Two of these carry the magnets of a servo rotor, end to end on one shaft, and close the magnetic path behind them. One part number should serve both places.

The shaft seat is 22.02 mm across. A straight key, 6 wide and 32 long, lies half under each core, and its top is 13.5 from the axis. Each core is 22 long.

Eight magnets per core are bonded on a diameter of 35.7. Each spans 40.5° and is 21.7 long. They need something to locate them round the core while the adhesive cures. The two rows must stand 7.5° apart, against cogging.

Peak torque is 3.55 N m per core, at speeds up to 5000 rpm. Yearly need: 20,000.

The magnets' field hardly changes in the core, so it need not be laminated. A solid of pressed and sintered iron powder carries the flux, and the press forms ribs and keyway at no extra cost. Only the bore is ground, to 22.00, for a light press on the shaft.

Eight ribs, 1.2 wide and 0.6 high, stand in the 1.4 mm gaps between magnets and set their places. They are low, so they carry little flux from pole to pole.

The skew comes from the keyway. It stands 3.75° off the middle of a pole; when the second core is turned over, its poles fall 3.75° to the other side, which makes 7.5° from one part.

The keyway reaches 13.8 from the axis, 0.3 over the key, and leaves at least 3.7 mm of iron under the magnets. At peak the key sees 3.55 / 0.011 = 323 N, about 11 MPa on its flank. Both ends of the bore have a 0.5 lead-in, since either may go on first.

The model, in build123d:

```python
"""Rotor core. The keyway stands half the skew off a pole, so that the second core, turned over, gives the whole skew."""

from build123d import *

LEAD_IN = 0.5
CORE_SEAT_D = 22
CORE_KEY_B = 6
CORE_KEYWAY = 2.8
STACK_L = 44
POLES, SKEW, CORE_D, CORE_RIB_W, CORE_RIB_H = 8, 7.5, 35.7, 1.2, 0.6
ROW_L = STACK_L / 2
DOWN = (Align.CENTER, Align.CENTER, Align.MAX)


def core_keyway(low, high):
    with BuildPart() as keyway:
        with BuildSketch(Plane.XY.offset(low)):
            RectangleRounded(CORE_KEY_B + 0.04, CORE_SEAT_D / 2 + CORE_KEYWAY, 0.2, align=(Align.CENTER, Align.MIN))
        extrude(amount=high - low)
    return keyway.part


with BuildPart() as core:
    with BuildSketch():
        Circle(CORE_D / 2)
        with PolarLocations(CORE_D / 2, POLES, 90 + SKEW / 2 + 180 / POLES):
            Rectangle(2 * CORE_RIB_H, CORE_RIB_W)
        Circle(CORE_SEAT_D / 2, mode=Mode.SUBTRACT)
    extrude(amount=ROW_L)
    add(core_keyway(0, ROW_L), mode=Mode.SUBTRACT)
    for end in (Location((0, 0, 0), (180, 0, 0)), Location((0, 0, ROW_L))):
        with Locations(end):
            Cone(CORE_SEAT_D / 2, CORE_SEAT_D / 2 + LEAD_IN, LEAD_IN, align=DOWN, mode=Mode.SUBTRACT)

result = core.part
```
